- Holds two cameras and a range finder in line with their windows, inside a robot's camera head.
- Datum: the head's mounting axis; x across, z up.
- Colour camera, 95 g: lens 26 mm across at (0, -4), M3 threads 19 mm above and below.
- Thermal camera, 50 g: lens 22 at (12, -54), M3 threads 16 mm from its axis on the diagonal that rises with x.
- Range finder, 15 g: lens 10 at (-17, -58), M3 threads 10 mm above and below.
- All three sit behind the part and look through it.
- Four standoffs with M3 threads: x ±25, z -30 and 44.
- The housing's hollow is 62 wide and 139 high, centred at z -9.5, with 14 mm corners.
- Shocks of 5 g; stray light disturbs the pictures.
- 40 a year.

All three devices must keep their places relative to each other, so they share one plate and are set up outside the housing. The loads are tiny: 160 g at 5 g is 8 N. What counts is where the holes are, and a laser cuts them all in one pass.

I use 3 mm 5052 sheet, 61 × 138 mm with 14 mm corners. It follows the hollow with half a millimetre all round, so the housing slides over it.

The lens holes are 0.5 mm larger than the lenses. All screw holes are 3.4 mm, which leaves 0.2 mm a side to shift a camera, or turn it slightly about its lens's axis, before it is tightened. Its direction of view is set by the plate's face. The narrowest web between two lens holes, from thermal camera to range finder, is about 13 mm.

A black powder coat keeps light from the windows from bouncing off the plate.

The model, in build123d:

```python
"""Camera plate. Origin: on the head's mounting axis, in the plate's back face. The brief's x is y here; z is up, and the cameras look along -x."""

import math
from build123d import *

PX = (1, 0, 0)
PY = (0, 1, 0)
CLEAR = {2: 2.4, 3: 3.4, 4: 4.5, 5: 5.5, 6: 6.6, 8: 9, 12: 13.5, 16: 17.5}


def grid(us, vs):
    return [(u, v) for u in us for v in vs]


def pair(u, about=0):
    return (about - u, about + u)


def polar(radius, angles, about=(0, 0)):
    return [(about[0] + radius * math.cos(math.radians(a)), about[1] + radius * math.sin(math.radians(a))) for a in angles]


head_half = 35
head_z0 = -83
head_z1 = 64
head_wall = 4
head_corner = 14
colour_at, thermal_at, range_at = (0, -4), (12, -54), (-17, -58)
camera_t = 3
stands = grid(pair(25), (-30, 44))
colour_ears, thermal_ears, range_ears = polar(19, (90, 270)), polar(16, (45, 225)), polar(10, (90, 270))


def on(way, level, points, about=(0, 0)):
    """Places on the plane at that level whose outward normal is way; the points are the other two coordinates."""
    k = [abs(v) for v in way].index(1)
    spots = [[u + about[0], v + about[1]] for u, v in points]
    return [Location(Plane(tuple(p[:k] + [level] + p[k:]), x_dir=PY if k == 0 else PX, z_dir=way)) for p in spots]


def pad(places, width, height, radius, amount, mode=Mode.ADD):
    """A rounded rectangle raised from each place; a negative amount goes into the work."""
    for place in places:
        with BuildSketch(Plane(place), mode=Mode.PRIVATE) as shape:
            if 2 * radius >= min(width, height):
                SlotOverall(max(width, height), min(width, height), rotation=90 * (height > width))
            else:
                RectangleRounded(width, height, radius)
        extrude(shape.sketch, amount, dir=Plane(place).z_dir, mode=mode)


def holes(places, d, depth):
    with Locations(*places):
        Cylinder(d / 2, depth, align=(Align.CENTER, Align.CENTER, Align.MAX), mode=Mode.SUBTRACT)


head_mid, head_h = (head_z0 + head_z1) / 2, head_z1 - head_z0
cameras = [(colour_at, colour_ears, 26), (thermal_at, thermal_ears, 22), (range_at, range_ears, 10)]  # place, screws, lens

with BuildPart() as plate:
    pad(on(PX, 0, [(0, head_mid)]), 2 * (head_half - head_wall) - 1, head_h - 2 * head_wall - 1, head_corner, -camera_t)
    holes(on(PX, 0, stands), CLEAR[3], camera_t)
    for at, screws, lens in cameras:
        holes(on(PX, 0, [at]), lens + 0.5, camera_t)
        holes(on(PX, 0, screws, at), CLEAR[3], camera_t)

result = plate.part
```
